This is the lid of an outdoor robot's hull, and also the plate that users bolt their equipment to: 2.3 kg, so 23 N. It comes off for repairs. 100 a year.

From the centre of the hull's top, front toward -x:
- The opening to cover is 224 x 174 with 10 mm corners. The hull is 244 wide. A soft seal lies round the opening, and spacers hold the lid 1 mm above the hull.
- M4 threads in the hull: x = ±31.75 and ±95.25 at y = ±96; x = ±121 at y = 0 and ±59.5.
- A charge gauge stands on top, with M2.5 threads at (-91, -78.25) and (-91, -34.75). Its four wires go down at (-84, -56.5) through a grommet made for a 6 mm hole.

Dust and splashes must stay out, and the surface will be scratched by equipment going on and off.

A flat plate does everything asked, so there are no bends. It is 5052 sheet, laser cut, tumbled to take off the burrs and hard anodised black against scratches.

At 254 x 204 mm it overlaps the opening by 15 mm all round, enough for the seal and the screws, which sit 6 mm from its edge. The corners have a 10 mm radius.

A thickness of 2 mm is stiff enough. With 23 N in the middle of the opening, the plate formula 0.15 x 23 x 174² / (70,000 x 2³) gives 0.2 mm of sag.

The 14 holes are 4.5 mm, so the lid drops on over a hull that isn't exact, and users can put longer screws through their own equipment in the same places. The gauge has two 2.9 mm holes for screws from below and a 6 mm hole for its wires.

The part in CadQuery (millimetres):

```python
"""Deck."""

import cadquery as cq

CLEAR = {2: 2.4, 2.5: 2.9, 3: 3.4, 4: 4.5, 5: 5.5}
DECK = (254, 204, 10)
DECK_T = 2
DECK_SIDE_PITCH = 63.5
DECK_END_PITCH = 59.5
DECK_EDGE = 6
DECK_SCREWS = [((i - 1.5) * DECK_SIDE_PITCH, s * (DECK[1] / 2 - DECK_EDGE)) for s in (-1, 1) for i in range(4)]
DECK_SCREWS += [(s * (DECK[0] / 2 - DECK_EDGE), i * DECK_END_PITCH) for s in (-1, 1) for i in (-1, 0, 1)]
GAUGE_AT = (-91, -56.5)
GAUGE_SCREW_PITCH = 43.5
GAUGE_LEAD_AT = (7, 0)
GROMMET_HOLE = 6
GAUGE_SCREWS = [(GAUGE_AT[0], GAUGE_AT[1] + s * GAUGE_SCREW_PITCH / 2) for s in (-1, 1)]
GROMMET_AT = (GAUGE_AT[0] + GAUGE_LEAD_AT[0], GAUGE_AT[1] + GAUGE_LEAD_AT[1])

length, width, corner = DECK

deck = (
    cq.Workplane("XY")
    .rect(length, width)
    .extrude(DECK_T)
    .edges("|Z")
    .fillet(corner)
    .faces(">Z")
    .workplane(origin=(0, 0, DECK_T))
    .pushPoints(DECK_SCREWS)
    .hole(CLEAR[4])
    .faces(">Z")
    .workplane(origin=(0, 0, DECK_T))
    .pushPoints(GAUGE_SCREWS)
    .hole(CLEAR[2.5])
    .faces(">Z")
    .workplane(origin=(0, 0, DECK_T))
    .pushPoints([GROMMET_AT])
    .hole(GROMMET_HOLE)
)

result = deck
```
